- The rising frame of a pallet truck has an upright wall, 8 mm thick. A lift cylinder pushes up on a pin 43 mm out from its face, with up to 29.4 kN.
- Job: with a twin on the other side of the cylinder, stiffen the wall and take the moment down to the floor plate.
- Datum: the wall's face, the cylinder's mid-plane and the ground.
- The pin's two brackets are 12 mm thick, centred at ±39 mm, and join the wall from 432 to 680 mm high.
- The floor plate meets the wall's other side at 172 to 180 mm; the wall's lower edge is at 172.
- The cylinder is 60 mm in diameter.
- A fixed bulkhead faces the wall 86 mm away; the wall rises 115 mm past it and ends 3 mm nearer to it. Two switches stand 33 mm out from the bulkhead, 47.5 to 82.5 mm to one side of the cylinder's mid-plane.
- 600 a year, indoors.

The cylinder's offset makes a moment of 29.4 kN × 43 mm = 1,264 N·m. Over a strip 160 mm wide, the 8 mm wall alone would reach about 740 MPa, well past the yield of S355.

Two upright bars, 26 mm deep and 20 thick, at ±70 mm, bring the same strip down to about 120 MPa. Each is a plain profile, laser-cut from 20 mm S355 plate and welded to the wall.

The bar runs from 172 mm, opposite the floor plate, to 680, the top of the brackets, so it backs their whole height. Its top 40 mm tapers from 26 to 5 mm deep, so that the stiffness fades out and doesn't end in a step at the weld. At 26 mm deep it keeps at least 57 mm from the bulkhead and 24 mm from the switches.

CAD program (CadQuery, mm):

```python
"""Wall rib. X runs from the wall's face and Z from the ground, but Y from the rib's own mid-plane, 70 mm from the cylinder's."""

import cadquery as cq

FLOOR_Z = 172
WALL_RIB = (26, 20)
RAM_FOOT = 362
RAM_CLOSED = 290
RAM_NOSE = (28, -50, 28)

top = RAM_FOOT + RAM_CLOSED + RAM_NOSE[2]
rib = (
    cq.Workplane("XZ")
    .polyline([(0, FLOOR_Z), (WALL_RIB[0], FLOOR_Z), (WALL_RIB[0], top - 40), (5, top), (0, top)])
    .close()
    .extrude(WALL_RIB[1] / 2, both=True)
)

result = rib
```
